One piece for two jobs in a robot's gearbox:
- On three motor shafts it holds a pinion in place. The shaft is 24 mm thick with an M6 thread in its end. The pinion stands 0.5 mm proud of the shaft, at the bottom of a 36 mm counterbore, and its keyway reaches 15.3 mm from the axis.
- At three places round a ball bearing it keeps the outer ring in its seat. The M6 threads lie 12.5 mm outside the ring's rim, and the ring is flush with the face. A turning hub passes 24 mm from each screw.
- Load: up to 300 N from the bearing, shared by three.
- Runs in grease.
- 6,000 a year.

A round disc of 32 mm suits both places, and nobody has to turn it the right way. In the counterbore it has 2 mm of air all round, and it covers the pinion's end past the keyway. At the bearing it reaches 3.5 mm over the outer ring and stays 8 mm from the turning hub.

The hole is 6.6 mm for M6. The disc is 3 mm thick. At the bearing each one takes 100 N about 9 mm from the edge of the screw's head, which bends it with roughly 20 MPa.

S235 is enough for that. The discs are cut by laser from one sheet and zinc plated against rust in store. Using one part for both jobs brings the number to 6,000 a year and saves a second item in the fitter's box.

The model, in build123d:

```python
"""Small end washer."""

import math
from typing import NamedTuple
from build123d import *

CLEARANCE = {5: 5.5, 6: 6.6, 8: 9, 10: 11, 12: 13.5, 16: 17.5, 20: 24}


def four(x, y):
    return [(x, y), (-x, y), (-x, -y), (x, -y)]


def rounded_corners(points, closed=True):
    """For each corner (x, y) or (x, y, radius): where its arc starts, its middle, its end, and its radius (negative if it turns right)."""
    out = []
    for k, (x, y, *r) in enumerate(points):
        p = Vector(x, y)
        if not any(r) or not closed and k in (0, len(points) - 1):
            out.append((p, p, p, 0))
            continue
        a, b = ((Vector(*q[:2]) - p).normalized() for q in (points[k - 1], points[(k + 1) % len(points)]))
        half = math.acos(a.dot(b)) / 2
        leg = r[0] / math.tan(half)
        out.append((p + a * leg, p + (a + b).normalized() * (r[0] / math.sin(half) - r[0]), p + b * leg, math.copysign(r[0], b.cross(a).Z)))
    return out


def outline(points):
    """The face inside a polygon with rounded corners."""
    if sum(a[0] * b[1] - a[1] * b[0] for a, b in zip(points, points[1:] + points[:1])) < 0:
        points = points[::-1]
    corners, lines = rounded_corners(points), []
    for (start, middle, end, r), following in zip(corners, corners[1:] + corners[:1]):
        if r:
            lines.append(Edge.make_three_point_arc(start, middle, end))
        if (following[0] - end).length > 1e-6:
            lines.append(Edge.make_line(end, following[0]))
    return Face(Wire(lines))


def disc(d, z0, z1, at=Plane.XY, mode=Mode.ADD):
    add(Solid.make_cylinder(d / 2, z1 - z0, at.offset(z0)), mode=mode)


def prism(points, z0, z1, at=Plane.XY, mode=Mode.ADD):
    extrude(at.offset(z0) * outline(points), z1 - z0, dir=at.z_dir, mode=mode)


class Plate(NamedTuple):
    """A flat blank that lies on the plane. holes: (x, y, diameter); taps: (x, y, thread); windows: outlines."""
    at: Plane
    points: list
    t: float
    holes: tuple = ()
    taps: tuple = ()
    windows: tuple = ()


class Motor(NamedTuple):
    side: float
    flange: float
    length: float
    cap: float
    pilot: float
    bolt_circle: float
    screw: int
    shaft: float
    shaft_length: float
    key: tuple  # width, length
    end_screw: int


LARGE = Motor(174, 18, 205, 40, 114.3, 200, 12, 32, 70, (10, 45), 8)  # 5.5 kW; J1 to J3
SMALL = Motor(130, 13, 140, 32, 110, 145, 8, 24, 35, (8, 22), 6)  # 2.5 kW; J4 to J6
END_WASHERS = {motor: Plate(Plane.XY, [(*p, d / 2) for p in four(d / 2, d / 2)], 3, [(0, 0, CLEARANCE[motor.end_screw])]) for motor, d in ((LARGE, 44), (SMALL, 32))}
plate = END_WASHERS[SMALL]

with BuildPart() as piece:
    prism(plate.points, 0, plate.t, plate.at)
    for x, y, d in (*plate.holes, *plate.taps):
        disc(d, 0, plate.t, Plane(plate.at.location * Pos(x, y)), Mode.SUBTRACT)
    for window in plate.windows:
        prism(window, 0, plate.t, plate.at, Mode.SUBTRACT)

result = piece.part
```
